Close the top of an electrical cabinet. Its three walls are one folded piece of 1.9 mm sheet steel, 588 mm wide and 340 mm deep outside. At the front the side walls turn inward in lips 25 mm wide, and all four corners are bent to an outside radius of about 4 mm. Between the lips a strip of the same sheet, 25 mm high, runs across the top of the front, flush with the lips and with the walls' upper edges. A second such strip runs across the bottom. The rest of the front is open for a door, whose gasket seats on the lips and the strips. The top is welded on, and the cabinet is then painted.

The cabinet stands inside a machine frame, and a steel beam passes 17 mm above its walls. A deck over that keeps nearly all falling product away, so mostly fine, corrosive dust reaches the top. Cables come in through the floor and the walls. Cooling air goes through the side wall.

Nobody can stand or lean on it, and it carries nothing. 40 a year.

With no load and hardly any falling product, a flat sheet is enough. A sloped or crowned top would gain little under the deck, and only 17 mm is free above the walls.

It is 1.9 mm DC01, the same sheet as the walls. Equal thickness makes the edge weld easy to control and limits distortion, and the piece can be cut from the same sheet.

The outline is 588 x 340 mm, flush with the outside of the walls, with 4 mm corners that follow their bends. The weld then runs along one continuous edge, and no lip stands out to catch dust or touch the door.

It has no holes. Cables and air have their own ways in, and an opening on top would be where settling dust gets through. Laser cutting gives the finished piece, with no folding.

The part in build123d (millimetres):

```python
"""Cabinet roof."""

from build123d import *

UP = (0, 0, 1)
T2 = 1.9
CABINET = (588, 340, 1140)


def corners(x0, x1, y0, y1, r=0):
    return [(x0, y0, r), (x1, y0, r), (x1, y1, r), (x0, y1, r)]


def centred(length, width, r=0):
    return corners(-length / 2, length / 2, -width / 2, width / 2, r)


def outline(points):
    """A face through (x, y, corner radius) points."""
    with BuildSketch() as sketch:
        with BuildLine():
            Polyline(*[p[:2] for p in points], close=True)
        make_face()
        for x, y, r in (p for p in points if len(p) > 2 and p[2]):
            fillet(sketch.vertices().sort_by_distance((x, y, 0))[0], r)
    return sketch.sketch


t = T2
points = centred(*CABINET[:2], 4)
holes = ()
slots = ()

with BuildPart() as sheet:
    with BuildSketch():
        add(outline(points))
        for d, spots in holes:
            with Locations(*[p[:2] for p in spots]):
                Circle(d / 2, mode=Mode.SUBTRACT)
        for length, width, angle, spots in slots:
            with Locations(*[p[:2] for p in spots]):
                SlotOverall(length, width, rotation=angle, mode=Mode.SUBTRACT)
    extrude(amount=t, dir=UP)

result = sheet.part
```
